We need a closed box over the end of a valve spool, to carry the hand lever that moves it. Take x from the valve body's end face, and y and z from the spool's axis.

- The 16 mm spool ends at x 32.5 and travels ±5.
- The lever rocks ±15.3° on a 6 × 28 mm pin along y, at x 24, z 23. Its hub is 14 mm across and it leaves upward. The pin takes up to 1.3 kN along x.
- A round rubber boot closes the opening: bore 30.3 mm, with a 28.3 mm bead from z 19.9 to 22.
- A washer, 27.7 × 2 mm, stands on the body's face round the spool.
- M5 × 50 screws enter the body at (y, z) = (-11.5, 14.5) and (11.5, -14.5); its thread is 13.5 deep.
- An identical box stands 35 mm away in y.

It is packed with grease and works in mud. Quantity: 6,000 a year.

There is no oil pressure here, and 6,000 a year pay for a die, so the box is die cast in A380 aluminium and painted. The die parts through the collar at x 24, and a slide forms the opening for the lever.

The box is 34 mm wide, which leaves 1 mm to its neighbour. Inside it reaches x 40.5, so the spool clears the end wall by 3 mm at full stroke. The screw heads seat at x 39.5, which leaves 10.5 mm of screw in the body.

Two cheeks in the collar carry the pin, at least 14.4 mm apart beside the hub. The pin bears on about 6.6 mm of each: 650 N / (6 × 6.6) = 16 MPa. Its hole is reamed to 6.03 mm for a slip fit, since the boot covers the ends. A groove under the collar takes the boot's bead, and a 28 mm recess in the mouth traps the washer.

The model, in FreeCAD:

```python
"""Lever box."""

import math

import FreeCAD as App
import Part
from FreeCAD import Vector

AXIS_Z = 36
BORE = 16
SCREW_Y, SCREW_Z, SCREW_HOLE = 11.5, 14.5, 5.5
BOX_SCREWS = [(-SCREW_Y, SCREW_Z), (SCREW_Y, -SCREW_Z)]
END_X = 45
RETAINER_T = 2
RECESS_D = 28
SKIN_DRAFT = 1
CORE_DRAFT = 1.6
FACE_STOCK = 0.5
EAR_R = 5.5
BOX_L, BOX_W, BOX_H, BOX_R, BOX_EAR_R, BOX_SEAT, BOX_NOTCH = 44, 34, 38.5, 11, 4.5, 39.5, 6.5
PANEL_W, PANEL_H, PANEL_DEPTH = 28, 10, 0.4  # sunk in the box's end
ROOM_W, ROOM_H, BOX_WALL = 25.5, 30.5, 3.5
LEVER_X, PIVOT_Z = 69, 59
PARTING = LEVER_X - END_X
RIM_R, RIM_Z, BEAD_R, BEAD_Z = 16.7, 19.9, 14.5, 22
COLLAR_R = 15.5
COLLAR_Z = 28
COLLAR_BORE = 24
CHEEK_GAP = 14.4
CHEEK_W = 10
PIN_D = 6
POCKET_Z = 19  # beside the cheeks the well ends above the box's screw
PIN_RUN = PIN_D + 0.03  # reamed in box and lever; the pin slips in and the boot keeps it there

ORIGIN = Vector(0, 0, 0)
X_AXIS, Y_AXIS, Z_AXIS = Vector(1, 0, 0), Vector(0, 1, 0), Vector(0, 0, 1)


def spun(corners):
    """A round piece about Z, from the (radius, height) corners of its half section."""
    points = [Vector(r, 0, z) for r, z in corners]
    return Part.Face(Part.makePolygon(points + points[:1])).revolve(ORIGIN, Z_AXIS, 360)


def outline(corners, inset, z):
    """A rounded rectangle at height z, from (x, y, radius) corners counterclockwise from the lowest, drawn in by inset."""
    inward = [(1, 1), (-1, 1), (-1, -1), (1, -1)]
    arcs = []
    for (x, y, radius), (sx, sy), start in zip(corners, inward, (180, 270, 0, 90)):
        centre = Vector(x + sx * radius, y + sy * radius, z)
        arcs.append(Part.makeCircle(radius - inset, centre, Z_AXIS, start, start + 90))
    edges = []
    for arc, following in zip(arcs, arcs[1:] + arcs[:1]):
        edges += [arc, Part.makeLine(arc.Vertexes[1].Point, following.Vertexes[0].Point)]
    return Part.Wire(edges)


def tapered(corners, way, angle):
    """An outline drawn out along Z by way, its walls leaning in by the draft angle."""
    inset = abs(way) * math.tan(math.radians(angle))
    return Part.makeLoft([outline(corners, 0, 0), outline(corners, inset, way)], True, True)


def across(corners, x, way, angle):
    """A tapered piece with its outline set across X at x."""
    piece = tapered(corners, way, angle)
    piece.Placement = App.Placement(Vector(x, 0, 0), App.Rotation(Vector(1, 1, 1), 120))
    return piece


def oblong(x0, x1, y0, y1, radius):
    return [(x0, y0, radius), (x1, y0, radius), (x1, y1, radius), (x0, y1, radius)]


def round_end(solid):
    """Fillet the edges of the face farthest along X."""
    end = max(solid.Faces, key=lambda face: face.CenterOfMass.x)
    return solid.makeFillet(1, end.Edges)


def face_and_drill(screws):
    """Cut after casting: the washer's recess and the screw holes."""
    recess = Part.makeCylinder(RECESS_D / 2, 2 * RETAINER_T, Vector(-RETAINER_T, 0, 0), X_AXIS)
    holes = [Part.makeCylinder(SCREW_HOLE / 2, 2 * BOX_L, Vector(-BOX_L, a, b), X_AXIS) for a, b in screws]
    return recess.multiFuse(holes)


def box_outside():
    y, z = BOX_W / 2, BOX_H / 2
    plan = [(-y, -z, BOX_R), (y, -z, BOX_EAR_R), (y, z, BOX_R), (-y, z, BOX_EAR_R)]
    notch = oblong(-BOX_W, BOX_NOTCH - SCREW_Y, SCREW_Z - BOX_NOTCH, BOX_H, 5)
    panel = oblong(-PANEL_W / 2, PANEL_W / 2, -PANEL_H / 2, PANEL_H / 2, 1)
    rim = [(0, z - 4), (RIM_R - 4, z - 4), (RIM_R, RIM_Z - 2), (RIM_R, RIM_Z - 0.3), (BEAD_R, RIM_Z), (0, RIM_Z)]
    collar = [(0, RIM_Z), (BEAD_R, RIM_Z), (BEAD_R, BEAD_Z), (COLLAR_R, BEAD_Z + 0.5),
              (COLLAR_R, COLLAR_Z - 1.2), (COLLAR_R - 1.2, COLLAR_Z), (0, COLLAR_Z)]
    front = round_end(across(plan, PARTING, BOX_L - PARTING, SKIN_DRAFT))
    box = across(plan, PARTING, -FACE_STOCK - PARTING, SKIN_DRAFT).fuse(front)
    seat = across(notch, BOX_L + 1, BOX_SEAT - BOX_L - 1, 5)
    neck = spun(rim).fuse(spun(collar).rotated(ORIGIN, Z_AXIS, 90))
    return (
        box.cut(seat)
        .cut(seat.rotated(ORIGIN, X_AXIS, 180))
        .cut(across(panel, BOX_L, -PANEL_DEPTH, 15))
        .fuse(neck.translated(Vector(PARTING, 0, 0)))
    )


def box_room():
    depth, y, z = BOX_L - BOX_WALL + FACE_STOCK, ROOM_W / 2, ROOM_H / 2
    mouth = [(-y, -z, BOX_R - BOX_WALL), (y, -z, 2), (y, z, BOX_R - BOX_WALL), (-y, z, 2)]
    room = across(mouth, -FACE_STOCK, depth, CORE_DRAFT)
    ear = Part.makeCone(EAR_R, EAR_R + 2, depth, Vector(-FACE_STOCK, -SCREW_Y, SCREW_Z), X_AXIS)
    room = room.cut(ear).cut(ear.rotated(ORIGIN, X_AXIS, 180))
    return round_end(room)


def box_well():
    """The opening in the collar: a slot for the lever, and pockets beside the two cheeks that carry the pin."""
    depth = COLLAR_Z - BORE / 2
    floor_r = COLLAR_BORE / 2 - depth * math.tan(math.radians(CORE_DRAFT))
    well = Part.makeCone(floor_r, COLLAR_BORE / 2, depth, Vector(0, 0, BORE / 2)).rotated(ORIGIN, Z_AXIS, 90)
    under_pockets = Part.makeBox(4 * COLLAR_BORE, 4 * COLLAR_BORE, POCKET_Z, Vector(-2 * COLLAR_BORE, -2 * COLLAR_BORE, 0))
    for side in (-1, 1):
        y = side * (CHEEK_GAP + COLLAR_BORE + 0.6) / 2
        cheek, base = [
            tapered(oblong(-width / 2, width / 2, y - COLLAR_BORE / 2, y + COLLAR_BORE / 2, 1.5), -depth, -CORE_DRAFT)
            .translated(Vector(0, 0, COLLAR_Z))
            for width in (CHEEK_W, 2 * COLLAR_BORE)
        ]
        well = well.cut(cheek).cut(base.common(under_pockets))
    return well.removeSplitter().translated(Vector(PARTING, 0, 0))


stock = Part.makeBox(2 * FACE_STOCK, 2 * BOX_W, 2 * BOX_H, Vector(-2 * FACE_STOCK, -BOX_W, -BOX_H))
pin = Part.makeCylinder(PIN_RUN / 2, BOX_W, Vector(PARTING, -BOX_W / 2, PIVOT_Z - AXIS_Z), Y_AXIS)

result = (
    box_outside()
    .cut(box_room())
    .cut(box_well())
    .cut(stock)
    .cut(face_and_drill(BOX_SCREWS))
    .cut(pin)
    .removeSplitter()
)
Part.show(result)
```
